This is the barrel of an oil cylinder that balances a robot's arm. A 38 mm long piston with a 63 mm seal at its middle travels 272 mm in it, and oil at up to 220 bar on the rod's side pulls with 46 kN. At one end, the datum, a cap screws in with an M68 × 2 thread 18 mm long; that side is vented. The other end stands in the head's socket, 80.2 mm wide, whose floor lies 344 mm from the datum. The piston's seal runs between 38 and 317 mm and enters from the cap's end. The shop will build 800 a year.

The barrel must hold pressure, guide a seal and carry the whole pull from head to cap. I take drawn S355 tube, 80 mm outside, because it can be welded into the head's socket. It is faced and threaded on the lathe and honed to 63 mm.

Under pressure the wall is thinnest at the head, 8.2 mm, and sees 22 × (40² + 31.8²) / (40² − 31.8²) = 98 MPa at the bore. The weakest section under the pull is the thread's 68.5 mm relief: 46,000 N / 1,341 mm² = 34 MPa. The cap's thread lies outside the pressure.

Two details protect the seal. Behind the relief, a cone narrows from 65.8 to 63 mm over 4 mm and squeezes the seal gently into the bore. At the head, the last 20 mm are opened to 63.6 mm, because the weld shrinks the tube there; the seal stops 7 mm before that.

The model, in CadQuery:

```python
"""Cylinder barrel."""

import cadquery as cq

REAR_EYE_LENGTH = 84
CAP = 12
BARREL_TO = 440
BORE = 63
BARREL_D = 80
CAP_THREAD = (68, 2, 18)
WELD_RELIEF = (63.6, 20)
LEAD_IN = (65.8, 4)

BARREL_FROM = REAR_EYE_LENGTH + CAP
BARREL_LENGTH = BARREL_TO - BARREL_FROM

thread, pitch, length = CAP_THREAD
relief_end = length + 2 * pitch

barrel = cq.Workplane("XY").circle(BARREL_D / 2).circle(BORE / 2).extrude(BARREL_LENGTH)
barrel = barrel.cut(cq.Workplane("XY").circle(thread / 2).extrude(length))

# the thread's relief
barrel = barrel.cut(
    cq.Workplane("XY", origin=(0, 0, length)).circle((thread + 0.5) / 2).extrude(2 * pitch)
)

# leads the piston's seal into the bore
lead_in = (
    cq.Workplane("XZ", origin=(0, 0, relief_end))
    .polyline([(0, 0), (LEAD_IN[0] / 2, 0), (BORE / 2, LEAD_IN[1]), (0, LEAD_IN[1])])
    .close()
    .revolve(360, (0, 0, 0), (0, 1, 0))
)
barrel = barrel.cut(lead_in)

# room for the weld's shrinkage; the piston's seal stops short of it
barrel = barrel.cut(
    cq.Workplane("XY", origin=(0, 0, BARREL_LENGTH - WELD_RELIEF[1]))
    .circle(WELD_RELIEF[0] / 2)
    .extrude(WELD_RELIEF[1])
)

result = barrel
```
